Design the spring that presses a brush on the commutator of a 20 mm motor and carries its current. The datums are the shaft's axis and the front face of the plastic plate that holds the spring.

- Brush: 1.6 mm wide, 1.8 mm along the shaft, centred 4.2 mm ahead of the plate; its tinned back is flat and 4.2 mm from the axis.
- Force: about 0.15 N on a new brush, with the brush square to the track.
- Plate: 1.05 mm thick, 12.2 mm long, with a 5 mm hole for the 3.85 mm shaft. For each spring it has two 0.9 mm holes for 0.8 mm rivets, 3 and 4.6 mm from the axis along the plate and 3.3 mm across it, on the side away from that spring's brush.
- A second spring sits opposite, turned by 180°.
- Surroundings: a 16 mm bore, with walls 11 mm apart beside the springs. At one end of the plate the lug for the leads stands 7 mm from the axis, and the flared end of its bushing 6.75 mm. The rim of the rotor's hub turns 5.7 mm ahead of the plate, and the hub's core, 5 mm across like the commutator on it, reaches to 1.5 mm from the plate. The plate turns 6° either way.
- A 1 mm stranded lead is soldered to the spring.
- Current up to 0.27 A.
- 10,000 springs a year.

A soft spring needs length, and a straight leaf has little room here. The leaf therefore starts from a post 5.8 mm to one side of the axis, runs past the shaft and turns a corner to reach the brush's back.

It is phosphor bronze strip, 0.15 mm thick and 1.8 mm wide, which springs, conducts and solders. At 0.15 N the bending stress is about 0.15 x 5.7 / 0.00675 = 127 MPa, low for this bronze.

The shape is drawn as it sits against a new brush. The leaf is formed 4° further at its root and at its corner. That gives 0.8 mm of travel and leaves the brush square when loaded.

Foot, post, leaf and solder tab are one piece, blanked and formed on a multi-slide. Two 0.9 mm holes rivet the foot down, so it cannot turn. The tab has a 0.6 mm hole for the strands and is cut back from the shaft.

The model, in CadQuery:

```python
"""Brush spring. Riveted foot with a solder tab, a post, and an angled leaf that reaches round to the brush"""

import math
import cadquery as cq

COMMUTATOR_D = 5
CARRIER_AT = 38.5
LEAF_T, LEAF_W, LEAF_BEND_R, LEAF_CORNER_R = 0.15, 1.8, 0.3, 1
FOOT_Y, FOOT_W, POST_X = 3.3, 2.4, 5.8
LEAF_ROOT_Y, LEAF_ROOT_BEND = 1.7, 2  # where the leaf leaves the post, and its bend there as it sits
TAB_X, TAB_W, TAB_H, TAB_HOLE, TAB_HOLE_Z = 1.5, 2, 2, 0.6, 1.3
TAB_Y = FOOT_Y + (FOOT_W - TAB_W) / 2
ARM_TIP = 1.2
RIVET_HOLE = 0.9
RIVET_X = (3, 4.6)
BRUSH_AT = 34.3
BRUSH_H = 1.7
BRUSH_BACK = COMMUTATOR_D / 2 + BRUSH_H
BRUSH_Z = CARRIER_AT - BRUSH_AT


def strip(workplane, corners, radius):
    """The edge view of the leaf: its outer face runs through the corners."""
    points = [cq.Vector(x, y) for x, y in corners]
    runs = [(b - a).normalized() for a, b in zip(points, points[1:])]
    lefts = [cq.Vector(-run.y, run.x) for run in runs]

    # Each bend turns left about a centre shared by the outer and inner faces.
    bends = []
    for i, corner in enumerate(points[1:-1]):
        setback = (radius + LEAF_T) * math.tan(runs[i].getAngle(runs[i + 1]) / 2)
        centre = corner - runs[i] * setback + lefts[i] * (radius + LEAF_T)
        bends.append((centre, lefts[i] * -1, (corner - centre).normalized(), lefts[i + 1] * -1))

    outline = workplane.moveTo(points[0].x, points[0].y)
    for centre, start, middle, end in bends:
        p0, p1, p2 = [centre + d * (radius + LEAF_T) for d in (start, middle, end)]
        outline = outline.lineTo(p0.x, p0.y).threePointArc((p1.x, p1.y), (p2.x, p2.y))
    tip = points[-1] + lefts[-1] * LEAF_T
    outline = outline.lineTo(points[-1].x, points[-1].y).lineTo(tip.x, tip.y)
    for centre, start, middle, end in reversed(bends):
        p0, p1, p2 = [centre + d * radius for d in (end, middle, start)]
        outline = outline.lineTo(p0.x, p0.y).threePointArc((p1.x, p1.y), (p2.x, p2.y))
    root = points[0] + lefts[0] * LEAF_T
    return outline.lineTo(root.x, root.y).close()


top, arm = BRUSH_Z + LEAF_W / 2, -BRUSH_BACK - LEAF_T
corner = POST_X - (LEAF_ROOT_Y - arm) * math.tan(math.radians(LEAF_ROOT_BEND))

foot = strip(
    cq.Workplane("XZ", origin=(0, FOOT_Y, 0)),
    [(TAB_X, TAB_H), (TAB_X, 0), (POST_X, 0), (POST_X, top)],
    LEAF_BEND_R,
).extrude(FOOT_W / 2, both=True)
leaf = strip(
    cq.Workplane("XY", origin=(0, 0, BRUSH_Z)),
    [(-ARM_TIP, arm), (corner, arm), (POST_X, LEAF_ROOT_Y), (POST_X, FOOT_Y)],
    LEAF_CORNER_R,
).extrude(LEAF_W / 2, both=True)

rivet_holes = (
    cq.Workplane("XY")
    .pushPoints([(x, FOOT_Y) for x in RIVET_X])
    .circle(RIVET_HOLE / 2)
    .extrude(LEAF_T)
)
# The tab is cut back from the shaft.
tab_relief = cq.Workplane("XY", origin=(TAB_X, TAB_Y - TAB_W / 2 - FOOT_W, 0)).box(
    2 * (LEAF_BEND_R + 2 * LEAF_T), FOOT_W, TAB_H, centered=(True, False, False)
)
tab_hole = (
    cq.Workplane("YZ", origin=(TAB_X, TAB_Y, TAB_HOLE_Z))
    .circle(TAB_HOLE / 2)
    .extrude(LEAF_T)
)

result = foot.union(leaf).cut(rivet_holes).cut(tab_relief).cut(tab_hole)
```
